This piece goes up and down: it joins three ball nuts to a turntable carrying a 600 kg rack, 6.4 kN in all. Datum: lift centre, x aft, mm.

From below:
- nuts at (−200,0), (100,±173), six M6 each on 47; their 20 screws run on upward
- guide sleeves at (−150,±140), (205,0), spigot 42 × 15, four M6 on 54

On top:
- turntable support at the centre, spigot 200 × 4, twelve M8 on 230
- pinion drive at (175.3,85.5), spigot 72 × 4, four M6 on 90; its gearbox hangs through. The 195 centre distance sets the gear backlash.

An M12 home switch stands at (−204,62). Two fixed switches at x=−240, y=−66 sense the front edge from 2 mm away. A camera looks up through the middle.

Stay ahead of the battery's plugs at x=246, and out of the lift motor's corner (x over 142, y under −56). Mass counts; 300 a year.

Nuts, guides and turntable all meet in one level plane, so I make the carriage a single plate, 15 mm S355, which also matches the sleeves' spigots. The laser cuts the outline. The 200 mm, 72 mm and three 42 mm bores are then finished in one set-up, because they set the gear's centre distance and the guides' spacing.

Each nut carries 2.1 kN, about 73 mm outside the support's rim. At the narrowest neck, 173 mm wide, that gives 2,140 × 73 / (173 × 15² / 6) = 24 MPa. Strength is ample, so I draw the outline in between nuts and guides to save mass.

One quarter is cut back to x=138 and y=−42 for the lift motor. The front edge is straight at x=−238, which gives the switches their 2 mm gap. The lift screws pass through 25 mm holes. Outline corners are R14.

CAD program (FreeCAD, mm):

```python
"""Carriage."""

import math
import FreeCAD as App
import Part
from FreeCAD import Vector


def polar(r, angle):
    return r * math.cos(math.radians(angle)), r * math.sin(math.radians(angle))


def circle_of(d, count, first=0):
    return [polar(d / 2, first + 360 * k / count) for k in range(count)]


def about(centres, pattern):
    return [(x + u, y + v) for x, y in centres for u, v in pattern]


CLEARANCE = {3: 3.4, 4: 4.5, 5: 5.5, 6: 6.6, 8: 9}
LEAD_IN = 0.5  # chamfer of bores and shaft ends
SCREWS = circle_of(400, 3, 180)
SCREW_D = 20
NUT_SCREWS = [polar(23.5, a) for a in (-45, 0, 45, 135, 180, 225)]
POSTS = [(-150, -140), (-150, 140), (205, 0)]
CARRIAGE_T = 15
CARRIAGE_NOSE = -238
CARRIAGE_FLANK = [(CARRIAGE_NOSE, 90), (-190, 108), (-186, 178), (-122, 178), (-90, 136), (-40, 136), (76, 210)]  # drawn in between nuts and guides
CARRIAGE_OUTLINE = [(x, -y) for x, y in CARRIAGE_FLANK] + [(138, -210), (138, -42), (240, -42), (240, 106), (132, 210)] + CARRIAGE_FLANK[::-1]
SLEEVE_D = 42
SLEEVE_SCREWS = circle_of(54, 4, 45)
SENSOR_D = 12
MODULE = 2.5
RING_TEETH = 136
PINION_TEETH = 20
RING_BORE = 200
RING_SCREWS = circle_of(230, 12, 15)
PINION_ANGLE = 26
PINION = polar(MODULE * (RING_TEETH + PINION_TEETH) / 2, PINION_ANGLE)
CUP_SCREWS = circle_of(90, 4, 45 + PINION_ANGLE)
CUP_PILOT = 72
HOME_SENSOR = (-204, 62)


def rounded(points, radius, height):
    outline = Part.makePolygon([Vector(x, y, 0) for x, y in points + points[:1]])
    plate = Part.Face(outline).extrude(Vector(0, 0, height))
    corners = [e for e in plate.Edges if e.BoundBox.ZLength > height / 2]
    return plate.makeFillet(radius, corners)


def holes(points, d, reach=60):
    """Through holes square to a plane."""
    return [Part.makeCylinder(d / 2, 2 * reach, Vector(x, y, -reach)) for x, y in points]


def seats(points, d, z0, z1):
    """Bored through holes with a lead-in at both mouths."""
    r = d / 2
    bottom = Part.makeCone(r + LEAD_IN, r, LEAD_IN, Vector(0, 0, z0))
    bore = Part.makeCylinder(r, z1 - z0 - 2 * LEAD_IN, Vector(0, 0, z0 + LEAD_IN))
    top = Part.makeCone(r, r + LEAD_IN, LEAD_IN, Vector(0, 0, z1 - LEAD_IN))
    cutter = bore.multiFuse([bottom, top])
    return [cutter.translated(Vector(x, y, 0)) for x, y in points]


CARRIAGE_THREADS = {8: RING_SCREWS, 6: about([PINION], CUP_SCREWS)}
CARRIAGE_SCREWS = about(SCREWS, NUT_SCREWS) + about(POSTS, SLEEVE_SCREWS)

carriage = rounded(CARRIAGE_OUTLINE, 14, CARRIAGE_T)
carriage = carriage.cut(seats([(0, 0)], RING_BORE, 0, CARRIAGE_T))
carriage = carriage.cut(seats([PINION], CUP_PILOT, 0, CARRIAGE_T))
carriage = carriage.cut(seats(POSTS, SLEEVE_D, 0, CARRIAGE_T))
carriage = carriage.cut(holes(SCREWS, SCREW_D + 5))
carriage = carriage.cut(holes(CARRIAGE_SCREWS, CLEARANCE[6]))
carriage = carriage.cut(holes([HOME_SENSOR], SENSOR_D))
for thread, points in CARRIAGE_THREADS.items():
    carriage = carriage.cut(holes(points, thread))

result = carriage
Part.show(result)
```
